Please design the last bone of a prosthetic index finger, between its end joint and a separate glued fingertip. We build 40 hands a year, with one of these in each.

Datum: the end joint's pin axis, x toward the tip. The pin is 3 mm, pressed into the fork of the segment behind. That fork's slot is 7.2 mm wide, its floor lies at x −7.4, and its round cheeks have a 7.1 mm radius. The joint turns from straight to 80° closed.

The fingertip's glue face is at x 12, 15.2 mm wide and 14 mm high. Its central pocket is 6.8 mm wide, 5.6 high and 7 deep, with room for knots round the mouth.

Two 0.8 mm cords end here and must be replaceable; the fingertip is glued with hot-melt, which lets go for a new cord. The closing one passes 2.8 mm in front of the pin and pulls up to 85 N in normal use; the opening one runs 4.6 mm behind it with about 10 N. The tip presses with 2 N.

Two cords have to end in a piece whose body, between cheeks and glue face, is only 4.6 mm long. There is no room for a screw, so each cord ends in a loop tied round the root of a tenon, and no pull can draw that loop back through its 2 mm hole. The tenon, 6.5 long, 6.6 wide and 5.4 high, also carries the fingertip. The closing hole climbs from 2.8 to 3.9 mm off centre to come out just beside it.

Behind is a 6.6 mm tongue with 0.3 mm free on each side. Its bore is drilled to 3.2 mm so that it turns on the fixed pin. In normal use the two cords load it with at most 95 N; on 3 by 6 mm that is 5.3 MPa. The tongue's square back meets the slot's floor with 0.05 mm play and stops the joint at straight. A 1.7 mm slit keeps the cords central.

It is printed in ABS on its back, so the layers run along the finger.

CAD program (CadQuery, mm):

```python
"""Index distal."""

import math
import cadquery as cq

GAP = 0.3  # between printed faces that move
NOSE = 0.8

length = 24  # pin to tip
width = 16
height = 14
tongue_width = 6.6
back = 4.6  # the opening cord runs this far behind the pin
arm = 2.8  # the closing cord's hole in front of it
cap = 12  # length of the tip cap

STOP_PLAY = 0.05  # between the faces that stop a joint at straight
FULLNESS = 0.4  # corner radius of a digit's section over its height
WAIST = 0.8  # a segment is this much narrower at its ends
PIN_FREE = 3.2
CORD_HOLE = 2
CORD_SLIT = 1.7
BELL_R = 3  # rounds the closing hole's lip toward the joint, where the cord bends
TENON = (6.5, 6.6, 5.4)  # carries the tip cap: long, wide, high


def through_bore(diameter, length, lead):
    """A hole along y, centred on the origin, chamfered at both mouths."""
    r = diameter / 2
    side = [(0, 0), (r + lead, 0), (r, lead), (r, length - lead), (r + lead, length), (0, length)]
    return (
        cq.Workplane("XY", origin=(0, -length / 2, 0))
        .polyline(side)
        .close()
        .revolve(360, (0, 0), (0, 1))
    )


def bell():
    """Rounds the upper lip of a cord hole that runs along +x from the origin, through 45 degrees."""
    r, reach = CORD_HOLE / 2, BELL_R * math.sin(math.radians(45))
    half = math.radians(22.5)
    return (
        cq.Workplane("XZ")
        .lineTo(reach, 0)
        .lineTo(reach, r)
        .threePointArc(
            (reach - BELL_R * math.sin(half), r + BELL_R - BELL_R * math.cos(half)),
            (0, r + BELL_R - reach),
        )
        .close()
        .extrude(r - 0.1, both=True)
    )


def shoulder(height):
    """From a pin to the faces that stand on each side of its joint."""
    return height / 2 + 0.1 + GAP


def tongue(height, width, back, arm):
    """A tongue round a pin at the origin, rooted on the +x side. Its square back stops the joint at straight; the cords run in its slit."""
    r, root, core = height / 2, shoulder(height), back - 0.5
    stop = root - STOP_PLAY
    body = (
        cq.Workplane("XZ")
        .moveTo(root, -r)
        .lineTo(root, r)
        .lineTo(0, r)
        .threePointArc((-r, 0), (-math.sqrt(r**2 - 2**2), -2))
        .lineTo(-stop, -2)
        .lineTo(-stop, -r)
        .close()
        .extrude(width / 2, both=True)
    )
    body = body.edges("not |Y").filter(lambda edge: edge.Center().x < 0).fillet(NOSE)

    web = core + arm - CORD_HOLE / 2
    slit = (
        cq.Sketch()
        .rect(2 * root, 2 * r + 2)
        .circle(core, mode="s")
        .push([(root / 2, -core + web / 2)])
        .rect(root, web, mode="s")
        .reset()
        .push([(0, arm - 0.15 + (r - arm) / 2)])
        .rect(2 * root, r - arm)
        .reset()
        .clean()
    )
    return (
        body.cut(cq.Workplane("XZ").placeSketch(slit).extrude(CORD_SLIT / 2, both=True))
        .cut(through_bore(PIN_FREE, width, 0.3))
    )


root = shoulder(height)
seat = length - cap  # where the cap sits on the last segment

part = (
    cq.Workplane("XY", origin=(root, 0, 0))
    .box(seat - root, width - WAIST, height, centered=(False, True, True))
    .edges("|X")
    .fillet(FULLNESS * height)
)
part = (
    part.union(cq.Workplane("XY", origin=(seat, 0, 0)).box(*TENON, centered=(False, True, True)))
    .faces(">X")
    .edges()
    .fillet(NOSE)
)

# The closing cord's hole, between its two mouths
rear = cq.Vector(root, 0, arm)
front = cq.Vector(seat, 0, (TENON[2] + CORD_HOLE) / 2 + 0.2)
along = (front - rear).normalized()
closing_hole = cq.Solid.makeCylinder(CORD_HOLE / 2, (front - rear).Length + 2, rear - along * 0.6, along)

# The opening cord's hole
opening_hole = cq.Solid.makeCylinder(
    CORD_HOLE / 2, seat - root + 2, cq.Vector(root, 0, -back), cq.Vector(1, 0, 0)
)

part = (
    part.cut(cq.Workplane(obj=closing_hole))
    .cut(cq.Workplane(obj=opening_hole))
    .cut(bell().translate(rear))
)

result = part.union(tongue(height, tongue_width, back, arm))
```
